Inside a drone's battery pack, a soft pouch cell of 50 g faces a hard plastic bulkhead. Small cushions are wanted between them, two to a pack, so 120,000 a year.

The datum is the centre of the cell's end face.

- The end face is 34 mm wide and 11.4 mm high, with 2 mm corners.
- The bulkhead is parallel to it, 1 mm away.
- Wires cross the gap through two slots in the bulkhead, each 2.2 mm wide, centred 3.2 mm to either side of the datum. They must not be pinched.
- When the aircraft's nose takes a 20 N knock, the cell pushes toward the bulkhead with about 4.5 N: its 50 g share of the aircraft's 221 g.
- The cushions go onto the cell before it is lowered into the case, and must stay put while that is done.

The job is to spread a small force over a soft pouch, so foam sheet is enough. Each pad is 10 x 10 mm and 1 mm thick, which just fills the gap. Shared by two pads, 4.5 N presses with 2.25 N / 100 mm² = 0.023 MPa.

The pads sit 10.6 mm to either side of the middle. Their inner edges are then 5.6 mm out, 1.3 mm beyond the wire slots, and their outer edges still lie on the cell's face. At 10 mm high they stay within its 11.4 mm. Corners of 1 mm radius are less apt to lift than sharp ones.

Self-adhesive sheet lets the pads travel with the cell as it is lowered in. A plain square outline is cut by a steel-rule die, many at a stroke.

The model, in build123d:

```python
"""Cell pad. The origin is the centre of its adhesive face, which lies on the cell 10.6 to either side of the brief's datum; z points to the bulkhead."""

import math
from functools import cache
from build123d import *

CELL_PAD = (10, 10, 1)


def tan(degrees):
    return math.tan(math.radians(degrees))


def rect(x0, x1, y0, y1, radius=0):
    return [(x0, y0, radius), (x1, y0, radius), (x1, y1, radius), (x0, y1, radius)]


def centred(x, y, width, height, radius=0):
    return rect(x - width / 2, x + width / 2, y - height / 2, y + height / 2, radius)


def level(axis, at):
    """The sketch plane across an axis: its coordinates are (x, y), (x, z) or (y, z)."""
    return {"z": Plane.XY.offset(at), "y": Plane.XZ.offset(-at), "x": Plane.YZ.offset(at)}[axis]


def outline(corners, at, axis="z", inset=0.0):
    """A closed outline through corners (a, b, radius), moved in by inset."""
    points = [Vector(*c[:2]) for c in corners]
    hand = math.copysign(1, sum(p.cross(q).Z for p, q in zip(points, points[1:] + points[:1])))
    bends = []
    for k, corner in enumerate(corners):
        u, v = (points[k] - points[k - 1]).normalized(), (points[(k + 1) % len(points)] - points[k]).normalized()
        turn = math.atan2(u.cross(v).Z, u.dot(v))
        left = Vector(-u.Y - v.Y, u.X + v.X).normalized()
        tip = points[k] + left * (hand * inset / math.cos(turn / 2))
        radius = max(corner[2] - inset * hand * math.copysign(1, turn), 0.2) if corner[2:] and corner[2] else 0
        reach = radius * abs(math.tan(turn / 2))
        bends.append((tip - u * reach, tip + left * math.copysign(radius / math.cos(turn / 2) - radius, turn), tip + v * reach))
    edges = []
    for bend, following in zip(bends, bends[1:] + bends[:1]):
        if (bend[2] - bend[0]).length > 1e-6:
            edges.append(Edge.make_three_point_arc(*bend))
        if (following[0] - bend[2]).length > 1e-6:
            edges.append(Edge.make_line(bend[2], following[0]))
    return level(axis, at) * Wire(edges)


def blend(*sections, ruled=True, mode=Mode.ADD):
    """Feature: a loft through outlines."""
    add(Solid.make_loft(list(sections), ruled), mode=mode)


def pad(corners, start, end, draft=0.0, axis="z", inset=0.0, mode=Mode.ADD):
    """Feature: an outline extruded from start to end, narrowing by the draft."""
    first = outline(corners, start, axis, inset)
    if draft:
        blend(first, outline(corners, end, axis, inset + abs(end - start) * tan(draft)), mode=mode)
    else:
        add(Solid.extrude(Face(first), level(axis, end).origin - level(axis, start).origin), mode=mode)


CELL_PAD_PLAN = centred(0, 0, *CELL_PAD[:2], 1)


@cache
def make_cell_pad():
    with BuildPart() as foam:
        pad(CELL_PAD_PLAN, 0, CELL_PAD[2])
    return foam.part


result = make_cell_pad()
```
